The upper case of a removable 48 V e-bike battery sheds rain and hosing and gives the rider a finger hold at the nose for up to 70 N; 30,000 are needed a year. In mm from the nose tip (x), middle plane (y) and pack's underside (z), it closes on a gasket round a 368 x 94 outline at z 11, which climbs to 43 at the lock (x 40) and to 25 at the side panels (x 318) and tail; screws from below enter it at (10.5, ±17, 33), and six separate lugs on its walls at x 139, 262 and 362. Cells and board fill y ±37 plus 6.5 foam pads, x 44 to 357 at mid-height, 67 to 345 at z 97 and 100 to 334 at z 117; the cells push up with 174 N at 5 g, and the case may be 105 wide.

A weatherproof cover at 30,000 a year pays for a mould, and lithium cells call for a flame-retardant grade, so this is PC-ABS V0 with walls of 2.5 mm.

The mould opens in one straight pull, with 1 degree of draft on the sides. Low screw bosses on the side walls would be undercuts, so the walls carry V ribs 0.7 mm high that locate the separate lugs. The two nose bosses hang from the sloping nose and come out with the pull.

The nose rises at 45 degrees. Sunk into it is a finger pocket about 50 mm wide, whose floor humps up over the lock. The hump ends near y 20 in a face up to 10.5 mm high, which would drag in the mould if it stood upright. So that face leans 1 degree toward the hump, 0.2 mm over its height, inside and out.

Further ribs, 1.2 mm high, press into the foam pads and steady the block sideways. Their lower ends slope, so they slide onto the foam as the shell comes down. Two tabs end 0.3 mm above the front of the block and keep it from lifting.

A recess 2 mm deep in the roof keeps the sprue's scar below the surface.

CAD program (CadQuery, mm):

```python
"""Shell."""

import cadquery as cq
from math import acos, atan2, cos, radians, sin, sqrt, tan

SIDES = -1, 1
DRAFT, RIB_DRAFT, FIT = 1, 0.6, 0.3
LENGTH, HALF, HEIGHT, SEAM = 368, 47, 125, 11
WALL = 2.5
BOW_R, NOSE_R, TAPER_X, TAPER_R, TAIL_R = 177, 13, 92, 332, 7.5  # in plan
SLOPE_Z, BEND_R, CHIN_R, CROWN_R, SHOULDER_R = 42, 62, 30, 160, 8.5  # the nose rises at 45 degrees from SLOPE_Z
ROOF_FALL, TAIL_Z, TAIL_LEAN, TAIL_EDGE_R = 0.5, 68, 28, 5
FOOT_Z = 7
FOOT_LEAN = 30
BAND_X, BAND_END, BAND_HALVES, BAND_DEPTH, BAND_FLARE = 14, 324, (26.5, 35), 3.5, 35
POCKET_X, POCKET_HALVES, POCKET_Z, HUMP_R = (19, 39), (23.5, 27.5), 37, 20
SPRUE_X, SPRUE_D, SPRUE_DEPTH, SCAR_D, SCAR_DEPTH = 193, 12, 2, 6.35, 2.4
LOCK_X, LOCK_Z = 39, 27.5
SCOOP_FLANKS = (51, 58)
CHEEK_SHIFT, CHEEK_R = (1, -0.3), 15.5  # the seam climbs round the lock
PANEL_X = 318
PANEL_Y = 47.5
PANEL_TOP = 25
PANEL_HALF = 25
PILOT = 2.3
LUG_X = (139, 262)
LUG_IN = 5.8
TAIL_LUG_Y = 34.5
NOSE_SCREW, NOSE_BOSS_Z = (10.5, 17), 33
WALL_RIBS, WALL_RIB_H, LUG_RIB = (105, 200, 240), 1.2, (0.7, 12)
CELL_H = 70.5
PITCH = 23
CELL_X, CELL_Z, ROW_SHIFT = 68, 25, (0, -0.5, 0, 0.5, 0)
LOBE_R = 12.5
LIP = 1
HOLDER_Y = CELL_H / 2 + LIP
PAD = (40, 24)
PAD_X = (166, 316)
STEP_X = 318
CRADLE_HALF = 22.5
HOUSING_Z = 19
HOOD_HALF, HOOD_Z = CRADLE_HALF + 0.4, HOUSING_Z + WALL + FIT


def slope(degrees):
    return tan(radians(degrees))


def beyond(origin, normal, across=(0, 1, 0)):
    """A block that fills the space on the far side of a plane."""
    return cq.Workplane(cq.Plane(origin, across, normal)).rect(1000, 1000).extrude(500)


def plan(inset):
    """The case's outline at the seam."""
    bow, side = cq.Vector(BOW_R, 0), cq.Vector(TAPER_X, HALF - TAPER_R)
    gap, reach = bow - side, TAPER_R - NOSE_R
    turn = atan2(gap.y, gap.x) + acos(
        (gap.Length**2 + reach**2 - (BOW_R - NOSE_R) ** 2) / (2 * gap.Length * reach)
    )
    nose = side + cq.Vector(cos(turn), sin(turn)) * reach  # centre of the nose's corner
    tip, cheek = [nose + (nose - c).normalized() * (NOSE_R - inset) for c in (bow, side)]
    end, half, r = LENGTH - inset, HALF - inset, TAIL_R - inset
    return (
        cq.Workplane("XY", origin=(0, 0, SEAM))
        .moveTo(tip.x, tip.y)
        .threePointArc((inset, 0), (tip.x, -tip.y))
        .tangentArcPoint((cheek.x, -cheek.y), relative=False)
        .tangentArcPoint((TAPER_X, -half), relative=False)
        .lineTo(end - r, -half)
        .tangentArcPoint((end, r - half), relative=False)
        .lineTo(end, half - r)
        .tangentArcPoint((end - r, half), relative=False)
        .lineTo(TAPER_X, half)
        .tangentArcPoint((cheek.x, cheek.y), relative=False)
        .tangentArcPoint((tip.x, tip.y), relative=False)
        .close()
    )


def walls(inset):
    return plan(inset).extrude(HEIGHT, taper=DRAFT)


def rounding(a, b, c, radius):
    """The two ends of an arc that rounds the corner b."""
    back, on = (a - b).normalized(), (c - b).normalized()
    reach = radius / tan(back.getAngle(on) / 2)
    return b + back * reach, b + on * reach


def ridge(sunk, fall):
    """Centre line of nose and roof."""
    start = SLOPE_Z - sunk * sqrt(2)
    knee = (HEIGHT + BAND_END * slope(fall) - start) / (1 + slope(fall))
    a, b, c, d = [
        cq.Vector(x, z)
        for x, z in (
            (-6, start - 20),
            (4, start + 4),
            (knee, start + knee),
            (BAND_END + 60, HEIGHT - 60 * slope(fall)),
        )
    ]
    chin = rounding(a, b, c, CHIN_R)
    bend = rounding(b, c, d, BEND_R - sunk)
    return (
        cq.Workplane("XZ")
        .moveTo(a.x, a.y)
        .lineTo(chin[0].x, chin[0].y)
        .tangentArcPoint(chin[1], relative=False)
        .lineTo(bend[0].x, bend[0].y)
        .tangentArcPoint(bend[1], relative=False)
        .lineTo(d.x, d.y)
        .wire()
    )


def above(path, inset):
    """All that lies over the crowned surface along a ridge."""
    first = path.edges("<X").val()
    half = HALF + 3
    low = sqrt((CROWN_R - inset) ** 2 - half**2) - CROWN_R
    return (
        cq.Workplane(cq.Plane(first.startPoint(), (0, 1, 0), first.tangentAt(0)))
        .moveTo(-half, low)
        .threePointArc((0, -inset), (half, low))
        .lineTo(half, 115)
        .lineTo(-half, 115)
        .close()
        .sweep(path, transition="transformed")
    )


def bowed(plane, corners, bow, radius, growth, depth, draft):
    """Drafted block on a four-cornered outline with one bowed side, rounded and then grown."""
    a, b, c, d = corners
    sides = cq.Workplane("XY").moveTo(*a).lineTo(*b).lineTo(*c).lineTo(*d).threePointArc(bow, a).close()
    face = cq.Face.makeFromWires(sides.val())
    outline = face.fillet2D(radius, face.Vertices()).outerWire().offset2D(growth)[0]
    block = cq.Workplane(obj=outline).toPending().extrude(depth, taper=draft)
    return cq.Workplane(obj=block.val().moved(plane.location))


def band(inset):
    """The sunken band with its bevelled edges, and the finger pocket at its lower end."""
    bend = ridge(0, ROOF_FALL).edges("%CIRCLE").edges(">X")
    start, centre = bend.vertices("<X").val().Center(), bend.val().arcCenter()
    run, (narrow, wide) = (start.x - BAND_X) * sqrt(2), BAND_HALVES

    back = POCKET_X[1] + inset
    floor = (
        cq.Workplane("XZ")
        .polyline(
            [
                (0, 0),
                (LENGTH, 0),
                (LENGTH, 135),
                (back + 3, 135),
                (back, POCKET_Z - inset),
                (0, POCKET_Z - inset),
            ]
        )
        .close()
        .extrude(HALF, both=True)
        .cut(above(ridge(BAND_DEPTH, 0), inset))
        .edges(cq.selectors.NearestToPointSelector((back, 0, back + SLOPE_Z)))
        .fillet(8 - inset)
    )
    hump = (  # hump over the lock
        cq.Workplane("XZ", origin=(LOCK_X, HUMP_R - inset, LOCK_Z))
        .circle(HUMP_R - inset)
        .extrude(HALF + 10)
        .cut(beyond((0, HUMP_R - inset, LOCK_Z), (0, 1, slope(DRAFT)), (1, 0, 0)))  # draft on its end
    )
    floor = floor.union(hump)

    inward = cq.Vector(1, 0, -1).normalized()
    hollow = bowed(
        cq.Plane(start - inward * 3, cq.Vector(-1, 0, -1), inward),
        [(run - 2, narrow), (2 - run, 2 * wide - narrow), (2 - run, narrow - 2 * wide), (run - 2, -narrow)],
        (run, 0),
        5,
        6.5 * slope(BAND_FLARE) + inset / cos(radians(BAND_FLARE)),
        11.5 + inset,
        BAND_FLARE,
    ).cut(beyond(start, cq.Vector(1, 0, 1)))
    section = hollow.faces(">(1, 0, 1)").val()
    hollow = hollow.union(
        cq.Solid.revolve(section, 45 - ROOF_FALL, centre, centre + cq.Vector(0, 1, 0))
    )
    section = hollow.faces(">X").val()
    hollow = hollow.union(
        cq.Solid.extrudeLinear(section, section.normalAt().normalized() * (BAND_END - 95))
    )

    (front, back), (narrow, wide) = POCKET_X, POCKET_HALVES
    pocket = bowed(
        cq.Plane((0, 0, 90), (1, 0, 0), (0, 0, -1)),
        [(front, -narrow), (back + 8, -wide), (back + 8, wide), (front, narrow)],
        (front - 2.5, 0),
        3,
        0.5 + inset,
        70,
        DRAFT,
    )
    return hollow.union(pocket).cut(floor)


def facing(face):
    return face.normalAt().normalized()


def hull(inset):
    """The case above the seam, solid; with an inset, the room in it."""
    tail = cq.Vector(1, 0, slope(TAIL_LEAN)).normalized()
    body = (
        walls(inset)
        .cut(above(ridge(0, ROOF_FALL), inset))
        .cut(beyond(cq.Vector(LENGTH - 1, 0, TAIL_Z) - tail * inset, tail))
    )
    roof = body.faces().filter(lambda f: facing(f).z > 0.2 and facing(f).x < 0.2).edges().vals()
    sides = body.faces().filter(lambda f: 0 < facing(f).z < 0.1).edges().vals()
    shoulders = [e for e in roof if any(e.isSame(s) for s in sides)]
    body = body.newObject(shoulders).fillet(SHOULDER_R - inset)
    body = body.faces(cq.selectors.ParallelDirSelector(tail)).edges().fillet(TAIL_EDGE_R - inset)
    recess = cq.Solid.makeCone(  # recess round the sprue's scar
        SPRUE_D / 2 - 0.5 + inset,
        SPRUE_D / 2 + 0.5 + inset,
        2 * SPRUE_DEPTH,
        cq.Vector(SPRUE_X, 0, HEIGHT - SPRUE_DEPTH - inset),
        cq.Vector(0, 0, 1),
    )
    return body.cut(band(inset)).cut(recess)


def arch(radius):
    """Round-topped triangle about the lock's axis."""
    a, b = map(radians, SCOOP_FLANKS)
    x, z = radius * (cos(a) - cos(b)) / sin(a + b), radius * (sin(a) + sin(b)) / sin(a + b)
    return (
        cq.Workplane("XZ", origin=(LOCK_X + CHEEK_SHIFT[0], 0, LOCK_Z + CHEEK_SHIFT[1]))
        .moveTo(x - 70 / tan(a), z - 70)
        .lineTo(-radius * sin(a), radius * cos(a))
        .threePointArc((0, radius), (radius * sin(b), radius * cos(b)))
        .lineTo(x + 70 / tan(b), z - 70)
        .close()
    )


def panel(grow, foot=SEAM - 1):
    """Outline of the panel that carries the gauge or the rocker."""
    low, high = foot - grow, PANEL_TOP + grow
    wide, narrow = [PANEL_HALF + PANEL_TOP + grow * sqrt(2) - z for z in (low, high)]
    return (
        cq.Sketch()
        .polygon(
            [
                (PANEL_X - wide, low),
                (PANEL_X + wide, low),
                (PANEL_X + narrow, high),
                (PANEL_X - narrow, high),
                (PANEL_X - wide, low),
            ]
        )
        .vertices(">Y")
        .fillet(6 + grow)
        .reset()
    )


def swellings():
    """Both panels stand a little proud, with a soft bevel round them."""
    foot = panel(5.5).vertices("<Y").fillet(6.5).reset()
    near = (
        cq.Workplane("XZ", origin=(0, 1 - PANEL_Y, 0))
        .placeSketch(foot)
        .extrude(1, taper=79)
        .cut(beyond((0, 0.25 - HALF, FOOT_Z), (0, -1, -slope(FOOT_LEAN)), (1, 0, 0)))
    )
    return near.mirror("XZ", union=True)


def below_seam():
    """All that lies under the seam, which climbs on both sides at the lock's x, over the panels and at the tail."""
    reach = HALF + 50
    gap = (  # the finger pocket hangs between the two cheeks
        cq.Workplane("XY", origin=(LOCK_X, 0, SEAM))
        .box(TAPER_X, 2 * (POCKET_HALVES[1] + WALL), HEIGHT, centered=(True, True, False))
    )
    half, rise = HOOD_HALF + 7.5, HOOD_Z + WALL + 1
    top = half - rise / slope(80)
    hood = (
        cq.Workplane("YZ", origin=(STEP_X, 0, 0))
        .polyline([(-half, 0), (half, 0), (top, rise), (-top, rise)])
        .close()
        .extrude(100)
    )
    return (
        cq.Workplane("XZ", origin=(LENGTH / 2, 0, SEAM - 30))
        .rect(LENGTH + 100, 60)
        .extrude(reach, both=True)
        .union(arch(CHEEK_R).extrude(reach, both=True))
        .union(cq.Workplane("XZ").placeSketch(panel(0, 0)).extrude(reach, both=True))
        .cut(gap)
        .union(hood)
    )


def pair(x, y):
    return [(x, s * y) for s in SIDES]


def facing_walls(xs):
    return [
        cq.Location((x, s * (HALF - LUG_IN), SEAM), (0, 0, 1), 90 * s) for x in xs for s in SIDES
    ]


LUGS = facing_walls(LUG_X) + [cq.Location((x, y, SEAM)) for x, y in pair(LENGTH - LUG_IN, TAIL_LUG_Y)]


def wall_rib(height, foot, lead_in=0):
    """A low V rib of one section from foot to roof: the wall's lean is its draft."""
    x, tip = LUG_IN - WALL - height, 0.15
    root = tip + 2 * slope(32)
    section = cq.Wire.makePolygon(
        [cq.Vector(x, -tip), cq.Vector(x + 2, -root), cq.Vector(x + 2, root), cq.Vector(x, tip)],
        close=True,
    )
    rib = cq.Solid.extrudeLinear(
        cq.Face.makeFromWires(section), cq.Vector(-slope(DRAFT), 0, 1) * HEIGHT
    )
    return cq.Workplane(obj=rib).cut(
        beyond((LUG_IN - WALL, 0, foot), (-slope(lead_in), 0, -1))
    )


def cell(row, k):
    return CELL_X + (k + ROW_SHIFT[row]) * PITCH, CELL_Z + row * PITCH * sin(radians(60))


screws = cq.Workplane("XY", origin=(0, 0, NOSE_BOSS_Z)).pushPoints(pair(*NOSE_SCREW))
bosses = screws.circle(3).extrude(30, taper=-RIB_DRAFT)
pilots = screws.circle((PILOT + 0.1) / 2).extrude(13.5, taper=0.5)
inside = bosses.cut(pilots)

pad_ribs = [x + k * PAD[0] / 3 for x in PAD_X for k in (-1, 0, 1)]
for places, size in (
    (LUGS, LUG_RIB),
    (facing_walls(WALL_RIBS), (WALL_RIB_H, 4, 80)),
    (facing_walls(pad_ribs), (WALL_RIB_H, 36, 80)),  # these run up onto the side pads
):
    rib = wall_rib(*size).val()
    for place in places:
        inside = inside.union(rib.moved(place))

holder_x, holder_z = cell(3, 0)
spread = 2 * 25 * slope(RIB_DRAFT)
holders = (  # holds the front of the cell block down
    cq.Workplane("XY", origin=(holder_x, HOLDER_Y - 7, holder_z + LOBE_R + FIT))
    .rect(12, 1.4)
    .workplane(offset=25)
    .rect(12 + spread, 1.4 + spread)
    .loft(ruled=True)
    .mirror("XZ", union=True)
)
inside = inside.union(holders).intersect(hull(WALL / 2))

scar = cq.Workplane("XY", origin=(SPRUE_X, 0, HEIGHT)).circle(SCAR_D / 2).extrude(-SCAR_DEPTH)
shell = (
    hull(0)
    .union(swellings())
    .cut(hull(WALL))
    .cut(below_seam())
    .union(inside)
    .cut(scar)
)

result = shell
```
